This level floor ties a cleaning robot's body together. Above it stand a dust box and a tank with 15 litres of water, 392 mm wide. Coordinates (x, y) are in mm from the robot's middle, x to its left and y rearward. Side walls stand at x ±236.5, a rear wall at y 324 and a cross wall below at y 115. Ahead of y −212 a bumper moves back to y −314 at the centre and x ±230 at the sides. Passing through are a lidar 62 × 64 at (0, −268), cables in a 110 × 150 way at (0, −105), 35 mm air ducts at (0, 56) and (76, 56), a 22 mm outlet at (160, 180) with a barb that reaches 14 mm sideways from its axis, a 48 mm sump at (−152, 200) and a hose at (−76, 305). M4 screws hold tank clamps at (±217, 188) and (±217, 212), pumps below at (66, 162), (66, 218), (−94, 190) and (−38, 190), and a blower below at (132, 56), (48, 7.5) and (48, 104.5). Magnets in the dust box's feet hold it to the deck at (±93, 28) and (±93, 84). Yearly need: 300.

Everything here is a hole or an edge in one plane, so the deck is a flat plate. It is laser-cut from 2 mm mild steel, which the dust box's magnets can grip, welded to the walls and powder-coated.

The water's 150 N and about 20 N of empty tank rest over the 208 mm between cross wall and rear wall. Through the holes about 290 mm of plate is left under the tank, and 170 × 208 / 8 over 194 mm³ gives 23 MPa, so no ribs are needed.

Ahead of the walls it narrows to a tongue 428 mm wide with a curved front at y −313, inside the bumper's travel. The lidar's opening has 1 mm of play all round. The sump's hole is 60 mm and the outlet's 36 mm, because a moulded tank varies in size and the outlet's barb goes down through the deck with it.

Clamps get 5.4 mm holes for clinch nuts, and pumps and blower 7.1 mm holes for clinch standoffs. The cable way has 15 mm corners. Edges that a hand meets are broken by 0.3 mm after cutting; the program draws them sharp.

CAD program (build123d, mm):

```python
"""Deck. z is the height above the floor."""

import math
from build123d import *

UP = (0, 0, 1)
DOWN = (0, 0, -1)
LEFT = (1, 0, 0)
SIDES = (1, -1)
CLINCH_HOLE, CLINCH_NUT_HOLE = {3: 4.2, 4: 7.1}, {3: 4.2, 4: 5.4, 5: 6.4}
SKIN = 1.5
SHEET = 2
DECK_Z = 256
DECK_UNDER = DECK_Z - SHEET
BODY_X, BODY_REAR, SEAM_Y = 238, 326, -212
INNER_X, INNER_REAR = BODY_X - SKIN, BODY_REAR - SHEET
TONGUE_PLAN = dict(half=214, front=-313, crown=500, corner=30)
WAY_D = 24
RETURN_AT = (-76, 305)
RISER_AT, RISER = (0, -105), (110, 150, 15)  # cable way: its middle; its width, depth and corner radius
LIDAR_Y = -268
LIDAR_BODY = (62, 64, 46)
DUCT_GAP = 2
FILTER_X = 76
DUCT_Y = 56
DUCT_D = 38
DUCT_WALL = 1.5
BLOWER_CIRCLE = 112
DECK_POST = 8
TANK = (392, 172, 280)
TANK_Y = 200
TANK_OUTLET = (160, -20)
TANK_PLAY = (4, 2.5)
DRAIN_X = -152
DRAIN_SUMP = (48, 16)
PUMP_AT = (66, 190)
PUMP_HOLES = 56
PUMP_FOOT = 4


def at(point, way=UP):
    """A place whose z points along way, and whose y points up where it can."""
    across = Vector(UP).cross(Vector(way))
    return Location(Plane(origin=point, x_dir=across if across.length > 1e-6 else LEFT, z_dir=way))


def circle(d, count, start=90):
    return [(d / 2 * math.cos(a), d / 2 * math.sin(a)) for a in (math.radians(start + 360 * k / count) for k in range(count))]


def on(place, points, z=0):
    """Places at points of another place's xy plane."""
    return [place * Pos(u, v, z) for u, v in points]


def level(z, points, way=UP):
    return [at((x, y, z), way) for x, y in points]


def behind(screws, clamped=SHEET):
    """The place of a nut or collar for each screw, beyond what it clamps."""
    return [p * Pos(Z=-clamped) * Rot(X=180) for p in screws]


def rounded(points, plane=Plane.XY):
    """A polygon; a corner given as (u, v, r) is rounded."""
    with BuildSketch(plane) as sketch:
        Polygon(*[p[:2] for p in points], align=None)
        for u, v, *radius in points:
            if radius and radius[0]:
                fillet(sketch.vertices().sort_by_distance((u, v, 0))[0], radius[0])
    return sketch.sketch


def oblong(u, v, radius=0, plane=Plane.XY):
    return rounded([(u[0], v[0], radius), (u[1], v[0], radius), (u[1], v[1], radius), (u[0], v[1], radius)], plane)


def span(size, centre=0):
    return centre - size / 2, centre + size / 2


def plan(half, front, crown, corner, rear, tail=0, flat=0, lean=0, inset=0, z=0):
    """The robot's outline from above: a crowned front, round corners, and sides that open by lean."""
    angle = math.asin((half - corner) / math.hypot(crown - corner, flat)) - math.atan2(flat, crown - corner)
    x, y = (crown - inset) * math.sin(angle), front + crown - (crown - inset) * math.cos(angle)
    with BuildSketch(Plane.XY.offset(z)) as sketch:
        with BuildLine():
            ThreePointArc((-x, y), (0, front + inset), (x, y))
            for side in SIDES:
                start, way = Vector(side * x, y), Vector(side * math.cos(angle), math.sin(angle))
                if flat:
                    start = Line(start, start + way * flat) @ 1
                end = JernArc(start, way, corner - inset, side * (90 - lean - math.degrees(angle))) @ 1
                back = end.X + side * (rear - inset - end.Y) * math.tan(math.radians(lean))
                Line(end, (back, rear - inset))
            Line((back, rear - inset), (-back, rear - inset))
        make_face()
        if tail:
            fillet(sketch.vertices().group_by(Axis.Y)[-1], tail - inset)
    return sketch.sketch


def block(x, y, z, mode=Mode.ADD):
    with Locations(tuple((a + b) / 2 for a, b in (x, y, z))):
        Box(*(abs(b - a) for a, b in (x, y, z)), mode=mode)


def drill(places, d, depth=12):
    """Holes from each place down its -z, as a screw's shank goes."""
    with Locations(*places):
        Cylinder(d / 2, depth, align=(Align.CENTER, Align.CENTER, Align.MAX), mode=Mode.SUBTRACT)


def cut(sketch, depth, both=False):
    extrude(sketch, depth, both=both, mode=Mode.SUBTRACT)


BLOWER = at((FILTER_X, DUCT_Y, DECK_UNDER - DUCT_GAP), DOWN)
BLOWER_HOLES, BLOWER_SEAT = circle(BLOWER_CIRCLE, 3, 0), DECK_POST - SHEET - DUCT_GAP
BLOWER_POSTS = on(BLOWER, BLOWER_HOLES, BLOWER_SEAT - DECK_POST)
PUMPS = [Pos(s * PUMP_AT[0], PUMP_AT[1], DECK_Z - DECK_POST) * Rot(Z=45 - s * 45) * Rot(X=180) for s in SIDES]
PUMP_SCREWS = [p for pump in PUMPS for p in on(pump, [(0, PUMP_HOLES / 2), (0, -PUMP_HOLES / 2)], PUMP_FOOT)]
PUMP_POSTS = [p * Pos(Z=-PUMP_FOOT - DECK_POST) for p in PUMP_SCREWS]
CLAMPS = [Pos(s * (TANK[0] / 2 + TANK_PLAY[0]), TANK_Y, DECK_Z) * Rot(Z=90 - s * 90) for s in SIDES]
CLAMP_HOLES = [(17, 12), (17, -12)]
CLAMP_SCREWS = [p for c in CLAMPS for p in on(c, CLAMP_HOLES, SHEET)]
CLAMP_NUTS = behind(CLAMP_SCREWS, 2 * SHEET)


def riser(z):
    return oblong(span(RISER[0], RISER_AT[0]), span(RISER[1], RISER_AT[1]), RISER[2], Plane.XY.offset(z))


with BuildPart() as part:
    block(span(2 * INNER_X), (SEAM_Y, INNER_REAR), (DECK_UNDER, DECK_Z))
    extrude(plan(**TONGUE_PLAN, rear=SEAM_Y, z=DECK_UNDER), SHEET)
    cut(oblong(span(LIDAR_BODY[0] + 2), span(LIDAR_BODY[1] + 2, LIDAR_Y), 4, Plane.XY.offset(DECK_UNDER)), SHEET)
    cut(riser(DECK_UNDER), SHEET)
    drill(level(DECK_Z, [(0, DUCT_Y), (FILTER_X, DUCT_Y)]), DUCT_D - 2 * DUCT_WALL)
    drill(on(Pos(0, TANK_Y, DECK_Z), [TANK_OUTLET]), 36)
    drill([Pos(DRAIN_X, TANK_Y, DECK_Z)], DRAIN_SUMP[0] + 12)
    drill([Pos(*RETURN_AT, DECK_Z)], WAY_D)
    drill(CLAMP_NUTS, CLINCH_NUT_HOLE[4])
    drill(behind(PUMP_POSTS + BLOWER_POSTS, 0), CLINCH_HOLE[4])

result = part.part
```
